Background: a double-acting cylinder that moves one leg of a shaking table needs its piston.

- Bore 50 mm; 320 mm between the end pieces' stop faces; stroke 220 mm.
- 7 MPa either way. The piston must brake itself over the last 20 mm of each end; trapped oil may reach 14 MPa.
- For that, the lower end piece has a 30 mm bore behind its stop face and the upper one a 33 mm bore, both deeper than 20 mm.
- Rod: 28 mm, with a shoulder and an M20 x 1.5 stud 22 mm long. A sensor's 14 mm hexagon stands 4 mm beyond the stud, and its fixed 7 mm probe runs through the piston.
- Bought rings: one 50 x 39 x 4.2 seal, 1.5 mm guide tape 9.7 mm wide, and a 2.5 mm O-ring on the rod.
- Non-magnetic. 30 a year.

Stop faces and stroke leave 320 − 220 = 100 mm for the body. I use that length to set two guide rings 72 mm apart between centres, with the seal between them. The body is phosphor bronze, 49.6 mm in diameter, so the guide rings run on the bore and the metal doesn't.

A boss 20 mm long on each end does the braking. It enters its bore with 0.1 mm a side, and its last 5 mm taper by 0.2 mm in diameter, so the oil is throttled gradually. The upper boss is the larger, 32.8 mm, because the 28 mm rod passes through it; 2.3 mm of wall remains at its tip.

The rod's shoulder seats 33 mm down inside, where the body backs it up, with the O-ring groove just above the seat. The thread runs on past the stud, which leaves room for the sensor's hexagon; a 10 mm hole below passes the probe. Body, grooves and rod seat are turned in one chucking. Two 5 mm holes in the lower face take a pin spanner.

The part in CadQuery (millimetres):

```python
"""Piston. Its lower stop face is z = 0; the bosses at both ends are cushions"""

import math
import cadquery as cq

POINT = 140
CORD_DEEP = 2
CORD_WIDE = 3.2
STUD_D = 20
STUD_CORE = 18.5
BORE = 50
ROD_D = 28
STROKE = 220
BARREL_L = 358
BOTTOM_SPIGOT = 14
CUSHION_D = 30
HEAD_CUSHION_D = 33
CUSHION_L, CUSHION_GAP, CUSHION_TAPER, CUSHION_TAPER_L = 20, 0.2, 0.2, 5  # the gap is wider than the play of guide rings and spigot together
HEAD_SPIGOT = 24
PISTON_D, PISTON_PILOT, PISTON_THREAD_DEEP, PISTON_HOLE = 49.6, 33, 27, 10
PISTON_L = BARREL_L - BOTTOM_SPIGOT - HEAD_SPIGOT - STROKE
PISTON_SEAT = PISTON_L + CUSHION_L - PISTON_PILOT
PISTON_ROOM, PISTON_GROOVE = 34, PISTON_SEAT + 4
GLIDE_D, GLIDE_W = 39, 4.2  # ISO 7425-1 housing
GLIDE_Z = (PISTON_L - GLIDE_W) / 2
GUIDE_D, GUIDE_W = 47, 9.7  # housing for 1.5 mm guide tape
GUIDES_Z = (9, PISTON_L - 9 - GUIDE_W)
SPANNER_R, SPANNER_D, SPANNER_DEEP = 19.5, 5, 5


def contour(*corners):
    """Radius and height along a turned outline. A corner is (diameter, z), or (diameter, z, chamfer)."""
    spots, points = [cq.Vector(c[0] / 2, c[1]) for c in corners], []
    for k, (corner, spot) in enumerate(zip(corners, spots)):
        if len(corner) == 2:
            points.append(spot)
        else:
            points += [spot + (spots[n % len(spots)] - spot).normalized() * corner[2] for n in (k - 1, k + 1)]
    return [(p.x, p.y) for p in points]


def half(*corners):
    """The half section of a turned piece, to be revolved about Z."""
    return cq.Workplane("XZ").polyline(contour(*corners)).close()


def band(inner, outer, z, width):
    """The half section of a groove or a plain ring."""
    return half((inner, z), (outer, z), (outer, z + width), (inner, z + width))


def hole(d, depth, point=POINT):
    """A hole from z = 0 upward that ends in the drill's point."""
    tip = depth + d / 2 / math.tan(math.radians(point / 2))
    return half((0, 0), (d, 0), (d, depth), (0, tip)).revolve(360, (0, 0, 0), (0, 1, 0))


def cushion(bore, root, way):
    """The outline of a tapered boss that enters this bore, from its root to its tip."""
    d = bore - CUSHION_GAP
    return [(d, root), (d, root + way * (CUSHION_L - CUSHION_TAPER_L)), (d - CUSHION_TAPER, root + way * CUSHION_L, 1)]


PISTON_OUTSIDE = [*cushion(CUSHION_D, 0, -1)[::-1], (PISTON_D, 0, 1), (PISTON_D, PISTON_L, 1), *cushion(HEAD_CUSHION_D, PISTON_L, 1)]
PISTON_INSIDE = [(ROD_D, PISTON_L + CUSHION_L, 0.8), (ROD_D, PISTON_SEAT), (STUD_D, PISTON_SEAT), (STUD_D, PISTON_SEAT - PISTON_THREAD_DEEP),
                 (STUD_CORE, PISTON_SEAT - PISTON_THREAD_DEEP), (STUD_CORE, PISTON_SEAT - PISTON_ROOM), (PISTON_HOLE, PISTON_SEAT - PISTON_ROOM), (PISTON_HOLE, -CUSHION_L, 1)]
PISTON_GROOVES = [(GUIDE_D, GUIDES_Z[0], GUIDE_W), (GLIDE_D, GLIDE_Z, GLIDE_W), (GUIDE_D, GUIDES_Z[1], GUIDE_W)]
PISTON_INNER_GROOVE = (ROD_D + 2 * CORD_DEEP, PISTON_GROOVE, CORD_WIDE)

piston = half(*PISTON_OUTSIDE, *PISTON_INSIDE).revolve(360, (0, 0, 0), (0, 1, 0))
for d, z, width in PISTON_GROOVES:
    piston = piston.cut(band(d, BORE, z, width).revolve(360, (0, 0, 0), (0, 1, 0)))
piston = piston.cut(band(STUD_D, *PISTON_INNER_GROOVE).revolve(360, (0, 0, 0), (0, 1, 0)))
for s in (-1, 1):
    piston = piston.cut(hole(SPANNER_D, SPANNER_DEEP).translate((s * SPANNER_R, 0, 0)))

result = piston
```
